Between a bronze slide that moves straight up and a crank that swings, a short connecting piece has to push and pull. Measure from the centre of its lower joint.

- Lower joint: a round seat of 5 mm in the slide, open upward through a mouth 4 mm wide whose lips end 2.2 mm above the centre. The piece slides in sideways.
- Upper joint: a hardened pin of 3.97 mm, 11.52 mm away. At the pin's root a cone up to 4.03 mm across reaches 0.25 mm into the piece's space.
- Sideways it lies between the crank and a pocket floor, 3.35 mm apart. The pocket leaves a radius of 3.8 mm round the pin.
- It leans between 3.4° and 7° as it works.
- Push up to 550 N, pull up to 54 N, 250,000 cycles, greased.
- 800 a year.

Both joints turn under load, so both ends are round and the force never rides on an edge. The piece is milled from 16MnCr5, 3.2 mm thick, which leaves 0.15 mm of side play.

The lower end is a 4.96 mm knuckle. It is almost 1 mm wider than the seat's mouth, so the lips can pull it. The waist is 2.6 mm wide and clears that mouth at 7° of lean. It carries 550/8.2 = 67 MPa.

The eye has a 3.5 mm radius round a 4 mm bore, so 1.5 mm of wall remains. Here steel turns on steel at about 550/(3.97 × 2.7) = 51 MPa. The piece is therefore case-hardened all over and its bore ground. The knuckle runs in bronze, which also wants a hard face, but it needs no grinding. A 0.3 mm lead-in on one side of the bore clears the cone at the pin's root.

CAD program (CadQuery, mm):

```python
"""Link."""

from math import asin, cos, degrees, dist, radians, sin, sqrt
import cadquery as cq

TAPPET_STROKE = 7
EDGE = 0.2
LEAD_IN = 0.3
FLOOR = 7.5  # the slide rests here
TAPPET_X = 23.4
PIVOT = (31, 31.5)
SHORT_ARM = 9
EYE_R = 3.5
HALF_SWING = degrees(asin(TAPPET_STROKE / 2 / SHORT_ARM))
SHORT_REST = 180 + HALF_SWING
SEAT_D = 4
KNUCKLE_D = 5
KNUCKLE_PLAY = 0.04
KNUCKLE_Z = 9
LINK_T, LINK_WAIST = 3.2, 2.6
KNUCKLE = (TAPPET_X, FLOOR + KNUCKLE_Z)
POCKET_R = 1.6


def polar(radius, angle, about=(0, 0)):
    return about[0] + radius * cos(radians(angle)), about[1] + radius * sin(radians(angle))


CROSS_PIN = polar(SHORT_ARM, SHORT_REST, PIVOT)
LINK_L = dist(KNUCKLE, CROSS_PIN)


def seat(places, nominal, depth, fit=0.0):
    """A hole with a lead-in; at the link's full thickness it goes right through."""
    return places.cskHole(nominal + fit, nominal + 2 * LEAD_IN, 90, depth)


def link_outline(plane):
    knuckle_r = (KNUCKLE_D - KNUCKLE_PLAY) / 2
    x = LINK_WAIST / 2
    bottom = sqrt(knuckle_r**2 - x**2)
    top = LINK_L - sqrt(EYE_R**2 - x**2)
    return (
        plane.moveTo(x, bottom)
        .lineTo(x, top)
        .threePointArc((0, LINK_L + EYE_R), (-x, top))
        .lineTo(-x, bottom)
        .threePointArc((0, -knuckle_r), (x, bottom))
        .close()
    )


# Origin in the knuckle; it pushes and pulls between the slide and the crank's pin, on round faces at both ends
link = (
    link_outline(cq.Workplane("XZ", origin=(0, LINK_T / 2, 0)))
    .extrude(LINK_T)
    .edges("|Y")
    .fillet(POCKET_R)
    .faces("|Y")
    .edges()
    .chamfer(EDGE)
)
link = seat(link.faces("<Y").workplane(origin=(0, 0, LINK_L)), SEAT_D, LINK_T)

result = link
```
